- A robot's forearm has an actuator that turns the hand through a tube. This part holds the tube's second bearing, so that the hand's weight does not bend the actuator's own output.
- Datum: the actuator's output face, z 0, with z towards the hand.
- Actuator case: 52 mm diameter, ends at z −1. Its end is flat from 44.4 to 50 mm across; inside that the output turns, 44 mm across. It has no free threads at this end.
- Bearing: 30 x 42 x 7 mm, from z 48 to 55, pushed in from the hand's side; in line with the case.
- The tube turns inside, 32 mm across at most up to z 80.
- Worst load: 15 kg on the palm, 200 mm beyond the bearing, for seconds.
- Ribs of the outer covers rest on this part at z −7 and z 49, and bring up to 100 N from a load lying on the forearm.
- Room: 72 mm diameter. A 3 mm cable enters the case's side at z −32.
- 80 a year.

Bearing and case must be in line, so both seats belong to one turned piece. 6061 is enough: with about 55 mm between the two bearings, this one carries 147 x 255 / 55 = 680 N. That puts about 36 N m on the sleeve where it leaves the case, or 8 MPa.

The case offers no threads here, so the sleeve is bonded over it for 25 mm with 0.05 mm of play. A small inner shoulder stops against the case's end and sets the bearing's distance.

From there it tapers from 56 to 47 mm outside, following the inside down to the bearing. The wall is 2 mm over the case, 3.5 mm at the shoulder and 2.5 mm round the bearing. A 39 mm lip behind the seat stops the outer ring.

Both places where the covers' ribs rest are plain cylinders, 56 and 47 mm across, so the ribs can be simple round cut-outs. The part starts at z −26, clear of the cable.

The part in build123d (millimetres):

```python
"""Forearm sleeve. Bonded over the actuator's case, in line with it. It holds the tube's second bearing, which takes the hand's moment off the actuator's output. z = 0 is the actuator's output face, with z towards the hand."""

import math
from types import SimpleNamespace as Sizes
from build123d import *

TIGHT = 0.01  # interference of a bearing's ring
BOND = 0.05  # play of a bonded round seat
LEAD = 0.4  # lead-in chamfer


def polar(radius, count, start=0):
    """Points evenly spaced on a circle."""
    return [(radius * math.cos(math.radians(start + 360 * k / count)), radius * math.sin(math.radians(start + 360 * k / count))) for k in range(count)]


def grid(x, y):
    """The corners of a rectangle about the origin."""
    return [(i * x / 2, j * y / 2) for i in (-1, 1) for j in (-1, 1)]


def profile(*corners):
    """Half section of a turned piece through corners (diameter, z) or (diameter, z, chamfer)."""
    spots, points = [Vector(c[0] / 2, c[1]) for c in corners], []
    for k, (corner, spot) in enumerate(zip(corners, spots)):
        beside = (spots[k - 1], spots[(k + 1) % len(spots)])
        points += [spot + (other - spot).normalized() * corner[2] for other in beside] if len(corner) > 2 else [spot]
    with BuildSketch(Plane.XZ) as sketch:
        Polygon(*[(p.X, p.Y) for p in points], align=None)
    return sketch.sketch


BRACKET_HOLES = grid(24, 24)
BIG_SERVO = Sizes(name="Forearm actuator", d=52, length=58, back=grid(30, 30), front=polar(10, 4) + BRACKET_HOLES, rated=11, peak=28)  # it also turns the neck
TUBE_BEARING = (30, 42, 7)
TUBE_BEARING_AT = 48
SLEEVE_D, SLEEVE_NOSE = BIG_SERVO.d + BOND + 4, TUBE_BEARING[1] + 5

(_, outer, width), z0, case, face = TUBE_BEARING, TUBE_BEARING_AT, BIG_SERVO.d + BOND, -1
with BuildPart() as sleeve:
    revolve(profile((case, face - 25, LEAD), (SLEEVE_D, face - 25, LEAD), (SLEEVE_D, face + 3), (SLEEVE_NOSE, z0 - 6), (SLEEVE_NOSE, z0 + width, LEAD), (outer - TIGHT, z0 + width, LEAD), (outer - TIGHT, z0),
                    (outer - 3, z0), (outer - 3, z0 - 2), (outer + 1, z0 - 6), (case - 3, face + 3), (case - 3, face), (case, face)), Axis.Z)

result = sleeve.part
```
